A carbon spring foot has to fill an ordinary shoe of size 43 without rattling or cutting it. This piece goes between them; 1,500 a year. Datum: underside of the shoe below the shin's tube, x forward, z up.

The shoe's inside runs from x = -86 to 197 and is 97 mm wide at the ball. Its floor lies about 20 mm up at the ball and 32 mm at the heel.

The foot has two leaves. The lower one ends at the heel at x = -66, z = 37: 6 mm thick, 44 mm wide, with 18 mm corners. The upper one ends at the toe at x = 177, with its top at z = 38: 4 mm thick, 52 mm wide, with 12 mm corners. Both flex at every step. The ankle block begins at z = 88.

A workshop must be able to pull the piece off and on by hand. It meets sweat, rain and grit.

The foot flexes and the shoe doesn't follow exactly, so the piece between them has to stretch and resist rubbing. TPU does both. The outside takes the shape of the shoe's inside, and a 2.4 mm wall keeps it light and supple.

Glue or screws would hinder service and weaken the leaves. The shell grips their ends instead: at heel and toe a kerb runs round the leaf, with a lip that reaches 3 mm over its upper face. Each catch is 14 mm long, so the rest of the leaf flexes freely. The shell is stretched over one end, then the other.

Those lips are undercuts, which a rigid plastic couldn't leave. Here the shell is injection moulded round a last and stripped off it, by the same stretch that fits it to the foot. The top is open at z = 85, 3 mm below the ankle block.

The model, in CadQuery:

```python
"""Foot shell."""

import math
import cadquery as cq

UPPER = [
    (-89, 36, 52, 9, 44, 2.5, 2.2),
    (-87, 32, 66, 15, 44, 3, 2.2),
    (-82, 30.4, 81, 22, 44, 3.5, 2.3),
    (-77, 29.6, 101, 27, 44, 4, 2.4),
    (-70, 29.2, 123, 31.5, 44, 4.5, 2.6),
    (-55, 28.3, 138, 36, 44, 5, 2.7),
    (-30, 26.8, 147, 38.5, 43, 5, 2.7),
    (0, 25, 148, 39, 41, 5, 2.7),
    (20, 23.8, 141, 40, 40, 5, 2.5),
    (34, 22.9, 121, 41.5, 39, 5, 2.4),
    (49, 22, 108, 43.5, 38, 5, 2.3),
    (67, 20.9, 96, 46.5, 36, 5, 2.3),
    (84, 19.9, 85, 49, 35, 5, 2.3),
    (114, 18, 71, 51, 33, 5, 2.4),
    (140, 17.6, 66, 48, 34, 5, 2.5),
    (165, 20.6, 65.5, 40.5, 38, 5, 2.6),
    (185, 25, 65, 30, 42, 4, 2.7),
    (195, 31, 61, 19, 45, 3, 2.6),
    (200, 38, 54, 9, 46, 2.5, 2.5),
]
UPPER_WALL = 2.5
SHELL_WALL = 2.4  # foot shell, size 27
SHELL_TOP = 85
CATCH_L, CATCH_LIP = 14, 3
KEEL_TOP = 88
KEEL_T = 8
KEEL_W = 52
KEEL_HEEL = -46
KEEL_PAD, KEEL_R, KEEL_DIP, KEEL_SLOPE, TOE_RISE, KEEL_TOE = 65.5, 64, 40, 31, 8, 37
KEEL_TAPER = [KEEL_T, KEEL_T, 7.4, 6.8, 6.2, 5.3, 4.5, 4]  # from heel to toe
BASE_T, BASE_W, BASE_HEEL, HEEL_RISE, BASE_TOE = 6, 44, 192, 3.5, 26


def polar(r, angle):
    return cq.Vector(r * math.cos(math.radians(angle)), r * math.sin(math.radians(angle)))


def row_steps(rows):
    """The distance from each row to the next."""
    return [math.hypot(b[0] - a[0], max(abs(v - u) for u, v in zip(a[1:4], b[1:4]))) for a, b in zip(rows, rows[1:])]


def running_total(steps):
    """The distance covered at each place, from 0 at the first."""
    out = [0]
    for step in steps:
        out.append(out[-1] + step)
    return out


def flowing(rows):
    """Closely spaced rows on curves that pass through the given ones and never overshoot them."""
    steps = row_steps(rows)
    rates = [[(v - u) / h for u, v in zip(a, b)] for a, b, h in zip(rows, rows[1:], steps)]
    slopes = [rates[0], *([2 * p * q / (p + q) if p * q > 0 else 0 for p, q in zip(a, b)] for a, b in zip(rates, rates[1:])), rates[-1]]
    out = []
    for k, h in enumerate(steps):
        count = math.ceil(h / 0.3)
        for t in (i / count for i in range(count)):
            out.append([(1 + 2 * t) * (1 - t) ** 2 * a + t * (1 - t) ** 2 * h * p + t * t * (3 - 2 * t) * b + t * t * (t - 1) * h * q for a, b, p, q in zip(rows[k], rows[k + 1], slopes[k], slopes[k + 1])])
    return out + [list(rows[-1])]


def inset(rows, wall):
    """The same rows, a wall further in."""
    fine = flowing(rows)
    out = []
    for r in fine:
        near = [(q, math.sqrt(max(wall**2 - (q[0] - r[0]) ** 2, 0))) for q in fine if r[0] - wall < q[0] <= r[0] + wall]
        out.append([r[0], max(q[1] + d for q, d in near), min(q[2] - d for q, d in near), min(q[3] - d for q, d in near), *r[4:]])
    return out


def row_at(rows, key, keys):
    k = min(max(sum(q <= key for q in keys), 1), len(rows) - 1)
    t = (key - keys[k - 1]) / (keys[k] - keys[k - 1])
    return [a + (b - a) * t for a, b in zip(rows[k - 1], rows[k])]


def outline(row):
    """One section: two quarter superellipses a side."""
    h, x0, x1, w, widest, n0, n1 = row
    fine = []
    for t in (k * math.pi / 240 for k in range(241)):
        c, s = math.cos(t), abs(math.sin(t))
        reach, n = (x1 - widest, n1) if c > 0 else (widest - x0, n0)
        r = (abs(c) ** n + s**n) ** (-1 / n)
        fine.append(cq.Vector(widest + reach * c * r, w * s * r, h))
    legs = [b - a for a, b in zip(fine, fine[1:])]
    run = running_total(b.Length + 0.2 * w * a.getAngle(b) for a, b in zip(legs[:1] + legs, legs))
    points = [cq.Vector(*row_at([p.toTuple() for p in fine], run[-1] * k / 18, run)) for k in range(19)]
    ways = [cq.Vector(0, (points[1] - points[0]).Length, 0), cq.Vector(0, -(points[-1] - points[-2]).Length, 0)]
    side = cq.Edge.makeSpline(points, tangents=ways, parameters=list(range(19)), scale=False)
    return cq.Wire.assembleEdges([side, side.mirror("XZ")])


def foot_body(rows, wall, span, step=9):
    """A smooth solid along x, a wall inside the rows."""
    fine = inset(rows, wall)
    heights = [r[0] for r in fine]
    low, high = span
    fine = [row_at(fine, low, heights), *(r for r in fine if low + 0.01 < r[0] < high - 0.01), row_at(fine, high, heights)]
    run = running_total(row_steps(fine))
    count = round(run[-1] / step)
    solid = cq.Solid.makeLoft([outline(row_at(fine, run[-1] * k / count, run)) for k in range(count + 1)])
    along_x = cq.Plane(origin=(0, 0, 0), xDir=(0, 0, 1), normal=(1, 0, 0))
    return cq.Workplane(obj=solid.moved(cq.Location(along_x)))


def block(x0, x1, y0, y1, z0, z1):
    return cq.Workplane("XY", origin=(x0, y0, z0)).box(x1 - x0, y1 - y0, z1 - z0, centered=False)


def shoe_body(wall):
    return foot_body(UPPER, wall, (UPPER[0][0] + 1.15 * wall, UPPER[-1][0] - 1.15 * wall))


def leaf_stations(start, heading, legs):
    """Places along a leaf's middle line: each leg is a length, or a radius and a turn."""
    out = [(start, heading)]
    for leg in legs:
        at, heading = out[-1]
        if isinstance(leg, tuple):
            r, turn = leg
            way = math.copysign(90, turn)
            out.append((at + polar(r, heading + way) - polar(r, heading + way + turn), heading + turn))
        else:
            out.append((at + polar(leg, heading), heading))
    return out


def on_leaf(station, up=0):
    """A place on a leaf: x runs along it and z stands on it."""
    at, heading = station
    return cq.Location((at.x, 0, at.y), (0, 1, 0), -heading) * cq.Location((0, 0, up))


KEEL_LEGS = [KEEL_PAD, (KEEL_R + KEEL_T / 2, -KEEL_DIP), KEEL_SLOPE, (KEEL_R + KEEL_T / 2, KEEL_DIP + TOE_RISE), KEEL_TOE]
KEEL_LINE = leaf_stations(cq.Vector(KEEL_HEEL, KEEL_TOP - KEEL_T / 2), 0, KEEL_LEGS)
BASE_LEGS = [BASE_TOE, (KEEL_R + KEEL_T + BASE_T / 2, -TOE_RISE - HEEL_RISE), BASE_HEEL]
BASE_LINE = leaf_stations(KEEL_LINE[-2][0] + polar(BASE_TOE, TOE_RISE) + polar((KEEL_T + BASE_T) / 2, TOE_RISE - 90), 180 + TOE_RISE, BASE_LEGS)
KEEL_CORNERS = (10, 12)
BASE_CORNERS = (6, 18)


def spring_catch(top, width, corner):
    """A kerb round the end of a leaf, with a lip over it; top lies on the leaf's upper face at that end."""

    def leaf_end(grow, low, high):
        return (
            cq.Workplane("XY", origin=(grow - 30, 0, low))
            .rect(60, width + 2 * grow)
            .extrude(high - low)
            .edges("|Z")
            .fillet(corner + grow)
        )

    catch = (
        leaf_end(SHELL_WALL, -20, SHELL_WALL)
        .cut(leaf_end(0, -21, 0))
        .cut(leaf_end(-CATCH_LIP, -1, 5))
        .intersect(block(-CATCH_L, 10, -50, 50, -30, 10))
    )
    return cq.Workplane(obj=catch.val().moved(top))


def shell_room():
    """The last: it leaves a catch for the base spring's heel, and one for the keel's toe."""
    heel = on_leaf(BASE_LINE[-1], -BASE_T / 2) * cq.Location((0, 0, 0), (1, 0, 0), 180)
    toe = on_leaf(KEEL_LINE[-1], KEEL_TAPER[-1] - KEEL_T / 2)
    return (
        shoe_body(UPPER_WALL + SHELL_WALL)
        .cut(spring_catch(heel, BASE_W, BASE_CORNERS[1]))
        .cut(spring_catch(toe, KEEL_W, KEEL_CORNERS[1]))
    )


def make_foot_shell():
    return shoe_body(UPPER_WALL).cut(shell_room()).cut(block(-100, 210, -60, 60, SHELL_TOP, 200))


result = make_foot_shell()
```
